We need the axle that joins the two driven wheels of a pallet shuttle. Take the shuttle's centre plane as datum.

- Bearings: 30 mm bore, centred at ±420; their inner rings reach from 404 to 442.
- Wheels: 25 mm bore, 8 × 7 × 25 key, treads centred at ±454. Each hub seats against a step at 445 and ends at 472.5, where a washer and M10 screw clamp it.
- Sprocket: 35 mm bore, 10 × 8 × 25 key, from 261 to 289 on the left.

Each wheel bears 4.3 kN. The drive peaks at 110 N·m, with 3.0 kN in the chain, pulling about 50 degrees below level. The bearings slide on from the ends. It turns at up to 180 rpm in a dry hall; 150 a year.

Diameters step down from the middle, so every part slides on from an end. It is turned from 35 mm 42CrMo4 bar, 944.6 mm long; the bar's own size carries the sprocket. Short tapers lead down to 30 mm journals, and steps at ±445 to 25 mm wheel seats.

The wheels overhang their bearings by 34 mm: 4.3 kN × 34 mm = 146 N·m, all along the middle. At the drive's peak the chain adds 3.0 × 155 × 685 / 840 = 380 N·m. Together, allowing for direction, that is about 500 N·m on the 3,570 mm³ left at the sprocket's keyway: 140 MPa, which suits quenched and tempered steel.

The ends stop 0.2 mm inside the hubs' faces, so the washers clamp the hubs and not the axle. The three keyways lie in one line and are milled in one setting. Blackening keeps the fits.

CAD program (CadQuery, mm):

```python
"""Drive axle."""

import cadquery as cq

TREAD_W = 50
WHEEL_X = 454
WHEEL_W = TREAD_W + 1
WHEEL_IN = WHEEL_X - WHEEL_W / 2
KEYS = {22: (6, 6, 3.5, 2.8), 25: (8, 7, 4, 3.3), 30: (8, 7, 4, 3.3), 32: (10, 8, 5, 3.3), 35: (10, 8, 5, 3.3), 40: (12, 8, 5, 3.3)}  # DIN 6885 by shaft: width, height, depth in shaft, in hub
SHORT_KEY = 25
SLIDE_FIT = 0.02
LEAD_IN = 1
CHAIN_08B = dict(pitch=12.7, roller=8.51, inside=7.75, over=14.5, plate=11.8, tooth=7.2, length=28)  # ISO 606
UCFL206 = dict(long=148, wide=80, bolts=117, flange=14, hub=31, middle=18, bore=30, ring=38.1, short=15.9, rim=39.7, grub=6, grub_at=5, pins=80, pin_drop=18)
TRAVEL_CHAIN_X = 265
AXLE_D = 35
AXLE_JOURNAL_D = UCFL206["bore"]
JOURNAL_D = 25
AXLE_TAPER = (390, 400)
HUB_FACE = 44
RING_ROOM = (48, 16.5)
END_HOLES = {8: (6.8, 17, 22), 10: (8.5, 22, 28)}  # tapped holes in shaft ends, by thread: core, depth of thread, depth drilled
TRAVEL_KEY_X = TRAVEL_CHAIN_X + (CHAIN_08B["length"] - CHAIN_08B["tooth"]) / 2
WHEEL_KEY_X = WHEEL_IN + (RING_ROOM[1] + HUB_FACE) / 2
AXLE_SHOULDER = WHEEL_IN + RING_ROOM[1]
AXLE_END = WHEEL_IN + HUB_FACE - 0.2


def turned(section):
    """A round piece about z from its half section (diameter, z)."""
    return (
        cq.Workplane("XZ")
        .polyline([(d / 2, z) for d, z in section])
        .close()
        .revolve(360, (0, 0), (0, 1))
    )


def shaft_keyway(shaft, length, z):
    """The cutter's body for a closed keyway on the +x side of a shaft along z."""
    width, _, depth, _ = KEYS[shaft]
    return (
        cq.Workplane("YZ", origin=(shaft / 2 - depth, 0, z))
        .slot2D(length, width, 90)
        .extrude(depth + 1)
    )


def end_hole(z, size=10):
    """Half section of the tapped hole in a shaft's end, from its mouth to the axis."""
    core, tapped, drilled = END_HOLES[size]
    return [(size + 1, z), (size, z - 0.5), (size, z - tapped), (core, z - tapped), (core, z - drilled), (0, z - drilled - round(0.18 * core, 1))]


def shaft_outside(bar, taper, journal, shoulder, seat, end):
    """Half section from the bar outward: taper, journal, and the seat of a wheel."""
    journal, seat = journal - SLIDE_FIT, seat - SLIDE_FIT
    return [(bar, taper[0]), (journal, taper[1]), (journal, shoulder - LEAD_IN / 2), (journal - LEAD_IN, shoulder), (seat, shoulder), (seat, end - LEAD_IN), (seat - 2 * LEAD_IN, end)]


def both_ends(half):
    return half + [(d, -z) for d, z in half[::-1]]


AXLE_OUTSIDE = shaft_outside(AXLE_D, AXLE_TAPER, AXLE_JOURNAL_D, AXLE_SHOULDER, JOURNAL_D, AXLE_END)
AXLE_KEYWAYS = [(JOURNAL_D, SHORT_KEY, -WHEEL_KEY_X), (AXLE_D, SHORT_KEY, TRAVEL_KEY_X), (JOURNAL_D, SHORT_KEY, WHEEL_KEY_X)]  # shaft, length, place

half = AXLE_OUTSIDE + end_hole(AXLE_END)
axle = turned(both_ends(half))
for keyway in AXLE_KEYWAYS:
    axle = axle.cut(shaft_keyway(*keyway))

result = axle
```
